Please design the crankshaft of a 4.55 cc two-stroke engine; we need 20,000 a year. Stations are in mm ahead of the cylinder's axis.

- Ball bearings: 7 mm bore from 47 to 41, 14 mm bore from 17.5 to 11.5. Between them the case is bored 14 mm.
- Mixture enters that bore from above, through a 9 mm port from 32.4 to 22. It must reach the 26 mm crank chamber, which begins at 11.5. Open the inlet about 30° after bottom dead centre; shut it about 60° after top. The shaft turns anticlockwise, seen from the front.
- Throw 8.3 mm. The rod is 4.4 mm wide, centred on station 0, with a 5.5 mm bore that opens to 6.3 mm over its front 0.4 mm.
- A starter disc faces the crankpin 2.6 behind the axis. It catches a sprung 2.42 mm pin, 6 mm long, which the crankpin carries. Pin and spring need 11.6 mm in all, of which 1.2 mm reaches into the disc.
- Front end: 7 mm collet, 1/4-28 nut, 5 mm clutch pilot tapped M3, tip at 79.5.

The rod pushes with 1,370 N, at up to 30,000 rpm.

The shaft is 16MnCr5: turned, milled, case-hardened and ground on its seats, with the threads kept soft.

A 9.5 mm bore, open at the web, carries the mixture and leaves 2.2 mm of journal wall. The window is a flat cut 3.2 mm off the axis, turned 45° ahead of the crankpin. It opens the port 32° after bottom dead centre and shuts it 58° after top.

The crankpin is 5.46 mm thick with a 2.5 mm hole for the starter's pin. Where its 0.5 mm root fillet ends, it sees 1,370 × 2.0 ÷ 15.3 = 179 MPa.

The front shoulder meets its bearing; the rear one stands 0.3 mm clear, so the flywheel's nut clamps only the front ring. Seats are 0.01 mm under size, to slide in by hand. The journal has 0.04 mm of play for an oil film. Two scoops beside the crankpin leave the web heavy on the opposite side.

The part in FreeCAD (millimetres):

```python
"""Crankshaft.

z runs to the rear from the cylinder's axis, so the brief's stations are negative here. The crankpin lies toward +x.
"""

import math

import FreeCAD as App
import Part
from FreeCAD import Vector

RUN = 0.04
COARSE = {2.5: 0.45, 3: 0.5, 4: 0.7}  # ISO metric pitches
THROW = 8.3
NOSE = -47
FRONT_BEARING, REAR_BEARING = (7, 19, 6), (14, 25, 6)  # bore, outside, width
REAR_SEAT = -17.5
CHAMBER_FRONT = -11.5
JOURNAL_D, FRONT_SEAT = REAR_BEARING[0], NOSE + FRONT_BEARING[2]
SHAFT_TIP, PILOT_END, THREAD_END, PILOT_D, NUT_THREAD = NOSE - 32.5, -65.3, -56, 5, (6.35, 25.4 / 28)
WEB_D, WEB_FRONT, WEB_BACK, CRANKPIN_D, CRANKPIN_END = 24.6, -9, -2.5, 5.5, 2.1
ROOT_R = 0.5  # ground fillet between crankpin and web
REAR_SHOULDER = CHAMBER_FRONT + 0.3  # clear of the rear bearing, so that the front one alone locates the crank
GAS_D, GAS_END = 9.5, -32
WINDOW, WINDOW_FLOOR, WINDOW_LEAD = (-32, -22), 3.2, 45  # rotary valve
CUTAWAY_R, CUTAWAY_AT, CUTAWAY_FLOOR = 10, (10.5, 13.4), WEB_FRONT - 0.5  # leaves a counterweight for a third of the piston's mass
DRIVE_PIN_D = 2.5
DRIVE_FLOOR = -7.8


def turned(outline):
    """The solid of a turned outline, about z."""
    points = [Vector(0, 0, outline[0][1])] + [Vector(d / 2, 0, z) for d, z in outline]
    if outline[-1][0] > 0:
        points.append(Vector(0, 0, outline[-1][1]))
    profile = Part.Face(Part.makePolygon(points + [points[0]]))
    return profile.revolve(Vector(0, 0, 0), Vector(0, 0, 1), 360)


def drilled(d, start, end):
    """Outline of a blind hole with its drill point."""
    return [(d, start), (d, end), (0, end + 0.3 * d * (1 if end > start else -1))]


def tapped(d, start, end):
    """Outline of a blind thread, drilled three pitches deeper."""
    return [(d, start), (d, end), *drilled(d - COARSE[d], end, end + 3 * COARSE[d] * (1 if end > start else -1))]


PILOT_LAND_D, FRONT_LAND_D, REAR_LAND_D = (d - 0.01 for d in (PILOT_D, FRONT_BEARING[0], REAR_BEARING[0]))  # g5 seats: crank and clutch bearings slide by hand, and the flywheel's nut clamps the front ring
CRANK = [(PILOT_D - 0.6, SHAFT_TIP), (PILOT_LAND_D, SHAFT_TIP + 0.3), (PILOT_LAND_D, PILOT_END), (NUT_THREAD[0], PILOT_END + 0.7), (NUT_THREAD[0], THREAD_END),
         (FRONT_LAND_D, THREAD_END + 0.4), (FRONT_LAND_D, FRONT_SEAT), (9.5, FRONT_SEAT), (9.5, FRONT_SEAT + 0.6), (JOURNAL_D - 1, FRONT_SEAT + 0.6),
         (JOURNAL_D - RUN, FRONT_SEAT + 1.2), (JOURNAL_D - RUN, REAR_SEAT - 0.3), (REAR_LAND_D, REAR_SEAT), (REAR_LAND_D, REAR_SHOULDER), (17, REAR_SHOULDER),
         (17, WEB_FRONT), (WEB_D, WEB_FRONT), (WEB_D, WEB_BACK)]
PILOT_THREAD, NUT_RELIEF = (3, SHAFT_TIP, SHAFT_TIP + 7), (5.2, THREAD_END - 1.5, THREAD_END)
PIN_D = CRANKPIN_D - RUN

root, relief_start, relief_end = NUT_RELIEF
relief_at = Vector(0, 0, relief_start)
nut_relief = Part.makeCylinder(10, relief_end - relief_start, relief_at).cut(
    Part.makeCylinder(root / 2, relief_end - relief_start, relief_at)
)

cutaways = [
    Part.makeCylinder(CUTAWAY_R, WEB_BACK - CUTAWAY_FLOOR, Vector(CUTAWAY_AT[0], y, CUTAWAY_FLOOR))
    for y in (CUTAWAY_AT[1], -CUTAWAY_AT[1])
]

arc_mid = ROOT_R * (1 - math.sqrt(0.5))
root_start = Vector(THROW + PIN_D / 2 + ROOT_R, 0, WEB_BACK)
root_mid = Vector(THROW + PIN_D / 2 + arc_mid, 0, WEB_BACK + arc_mid)
root_end = Vector(THROW + PIN_D / 2, 0, WEB_BACK + ROOT_R)
pin_outline = Part.makePolygon([
    root_end,
    Vector(THROW + PIN_D / 2, 0, CRANKPIN_END - 0.2),
    Vector(THROW + PIN_D / 2 - 0.2, 0, CRANKPIN_END),
    Vector(THROW, 0, CRANKPIN_END),
    Vector(THROW, 0, WEB_BACK),
    root_start,
])
pin_wire = Part.Wire([Part.Arc(root_start, root_mid, root_end).toShape()] + pin_outline.Edges)
crankpin = Part.Face(pin_wire).revolve(Vector(THROW, 0, 0), Vector(0, 0, 1), 360)

drive_hole = Part.makeCylinder(DRIVE_PIN_D / 2, CRANKPIN_END - DRIVE_FLOOR, Vector(THROW, 0, DRIVE_FLOOR))

window = Part.makeBox(10 - WINDOW_FLOOR, 20, WINDOW[1] - WINDOW[0], Vector(WINDOW_FLOOR, -10, WINDOW[0]))
window.rotate(Vector(0, 0, 0), Vector(0, 0, 1), -WINDOW_LEAD)

result = turned(CRANK).cut(nut_relief)
for cutaway in cutaways:
    result = result.cut(cutaway)
result = result.fuse(crankpin).removeSplitter()
for tool in (drive_hole, turned(drilled(GAS_D, WEB_BACK, GAS_END)), turned(tapped(*PILOT_THREAD)), window):
    result = result.cut(tool)
result = result.removeSplitter()
Part.show(result)
```
